- Keeps a small motor down in its housing on a quadcopter's arm, and steadies the rotor's bearing tube beside it.
- Datum: on the floor under the rotor's axis; x outward, z up.
- Housing: rim at z = 43, about 8.7 mm wide, from x = -27 to the motor. It takes a 1.7 x 5 screw at x = -25.
- Motor: 7 mm across, axis at x = -11.45, top at z = 51. Two 0.8 mm leads leave near the middle of its top and turn toward -y.
- Bearing tube: 6.8 mm across at z = 46.5, ending at z = 47.5. Above it turns a hub 5 mm across.
- Blades sweep overhead from z = 54.
- Loads: about 2 N up from the motor in an upside-down landing; blade strikes push the tube sideways.
- Needed: 400,000 a year, fitted from above.

One screw has to do, since 400,000 are fitted a year. It sits at the far end, so the rest of the cover must locate itself.

A collar with a 7.1 mm bore slips over the motor's top. Its lip, open to 5.4 mm, laps the motor's edge and stops the motor from climbing. A gap 2.2 mm wide in the collar lets the leads in from the side, so nothing is threaded.

From the collar an eye reaches round the tube. Its 7 mm bore leaves 0.1 mm all round, so it doesn't strain the bearing in normal running but catches the tube when a blade strikes. It also clears the turning hub by 1 mm.

Two sloping cheeks join the collar to the screw's tab, which is 1.2 mm thick. The top ends at z = 52.2, under the blades. Injection moulded in ABS, it needs two halves and no slides, because the rooms between the cheeks open either up or down.

CAD program (FreeCAD, mm):

```python
"""Pod cover. Two cheeks on a tab for the screw, a collar whose lip keeps the motor down, and an eye that steadies the bearing tube."""

import math
import FreeCAD as App
import Part
from FreeCAD import Vector

DRAFT = 1
LEAD_IN = 0.3
MODULE = 0.3
PINION_TEETH = 10
WHEEL_TEETH = 66
BACKLASH = 0.05
MOTOR_X = -(MODULE * (PINION_TEETH + WHEEL_TEETH) / 2 + BACKLASH)
MOTOR_D = 7
MOTOR_L = 20
POD_Z = 30
POD_TOP = 43
POD_NOSE_X = -37.5
POD_BOX_X = -27
MOTOR_Z = POD_Z + 1
COVER_T, COVER_W, COVER_PLAY, COVER_SCREW_X = 1.2, 8.6, 0.1, -25
MOTOR_TOP = MOTOR_Z + MOTOR_L
COVER_TOP, COVER_PEAK_X, TAB_TO, CHEEK_TO = MOTOR_TOP + COVER_T, -20.5, -22.5, -17
COLLAR_Z, COLLAR_GAP, LIP_D = 46.5, 2.2, 5.4  # the gap lets the motor's leads in
EYE_D, EYE_H = 7, 2.5  # round the top of the bearing tube
CLEAR = 1.9


def lean(angle):
    return math.tan(math.radians(angle))


def block(x0, x1, y0, y1, z, height, angle=DRAFT):
    """A drafted block on the rectangle x0 to x1, y0 to y1 at level z."""
    inset = abs(height) * lean(angle)
    if height < 0:
        x0, x1, y0, y1 = x0 + inset, x1 - inset, y0 + inset, y1 - inset
        z, height, inset = z + height, -height, -inset
    # A wedge tapers along y, so it is made lying down and then stood up
    wedge = Part.makeWedge(x0, z, -y1, -y1 + inset, x0 + inset,
                           x1, z + height, -y0, -y0 - inset, x1 - inset)
    return wedge.rotated(Vector(0, 0, 0), Vector(1, 0, 0), 90)


def boss(r, x, z, height, angle=DRAFT):
    """A drafted round boss of radius r at level z."""
    return Part.makeCone(r, r - height * lean(angle), height, Vector(x, 0, z))


def side_face(profile, y=0):
    """The face on the profile of (x, z) points, at y."""
    points = [Vector(px, y, pz) for px, pz in profile]
    return Part.Face(Part.makePolygon(points + points[:1]))


def side_prism(*profile):
    """The profile of (x, z) points, extruded across the whole cover."""
    return side_face(profile, -COVER_W).extrude(Vector(0, 2 * COVER_W, 0))


def turned_body(*profile):
    """The profile of (radius, height) points, revolved about z."""
    return side_face(profile).revolve(Vector(0, 0, 0), Vector(0, 0, 1), 360)


def seat(d, z, depth, lead=LEAD_IN, taper=False):
    """A bore from level z with a lead-in; it goes down if depth is negative. With taper it has draft, and d is its size at the floor."""
    way = math.copysign(1, depth)
    mouth = d / 2 + (abs(depth) * lean(DRAFT * 0.55) if taper else 0)
    return turned_body((0, z), (mouth + lead, z), (mouth, z + way * lead), (d / 2, z + depth), (0, z + depth))


def cover_rooms():
    """Between the cover's cheeks: the room over the screw's tab, open above, and the room under the roof, open below."""
    half, tab = COVER_W / 2 - COVER_T - 0.1, POD_TOP + COVER_T
    ahead = side_prism((POD_NOSE_X, POD_TOP), (TAB_TO, POD_TOP), (TAB_TO, tab), (COVER_PEAK_X, MOTOR_TOP),
                       (COVER_PEAK_X, COVER_TOP), (POD_NOSE_X, COVER_TOP))
    over = block(POD_BOX_X - 1, MOTOR_X, 0.15 - half, half - 0.15, tab, COVER_TOP - tab, -DRAFT * 0.55)
    under = block(POD_BOX_X, MOTOR_X - MOTOR_D / 2 - COVER_T, -half, half, POD_TOP, MOTOR_TOP - POD_TOP, DRAFT * 0.55)
    return over.common(ahead), under.cut(ahead)


collar_r, slope = (MOTOR_D + COVER_PLAY) / 2 + COVER_T, DRAFT * 0.55
hood = boss(collar_r, MOTOR_X, POD_TOP, COVER_TOP - POD_TOP, slope).fuse(
    block(POD_BOX_X, MOTOR_X, -COVER_W / 2, COVER_W / 2, POD_TOP, COVER_TOP - POD_TOP, slope)).removeSplitter()
eye = boss(EYE_D / 2 + COVER_T, 0, COLLAR_Z, EYE_H).fuse(
    block(MOTOR_X, 0, 1 - MOTOR_D / 2, MOTOR_D / 2 - 1, COLLAR_Z, EYE_H)).removeSplitter()
rooms = cover_rooms()
bores = [seat(MOTOR_D + COVER_PLAY, COLLAR_Z, MOTOR_TOP - COLLAR_Z, 0.2, taper=True).translated(Vector(MOTOR_X, 0, 0)),
         seat(EYE_D, COLLAR_Z, EYE_H, 0.2),
         block(MOTOR_X - COLLAR_GAP / 2, MOTOR_X + COLLAR_GAP / 2, -COVER_W, 0, COVER_TOP, COLLAR_Z - COVER_TOP, -DRAFT)]
holes = [Part.makeCylinder(d / 2, COVER_TOP - POD_TOP + 2, Vector(x, 0, POD_TOP - 1))
         for d, x in ((LIP_D, MOTOR_X), (CLEAR, COVER_SCREW_X))]

# Outline from the side: the cheeks slope, and the motor's can lies bare under the collar
cover = hood.cut(side_prism((POD_BOX_X, POD_TOP + COVER_T), (COVER_PEAK_X, COVER_TOP), (POD_BOX_X, COVER_TOP)))
cover = cover.cut(side_prism((CHEEK_TO, POD_TOP), (0, POD_TOP), (0, COLLAR_Z), (CHEEK_TO + 0.3, COLLAR_Z)))
cover = cover.fuse(eye).removeSplitter()
for cutter in (*rooms, *bores, *holes):
    cover = cover.cut(cutter)

result = cover.removeSplitter()
Part.show(result)
```
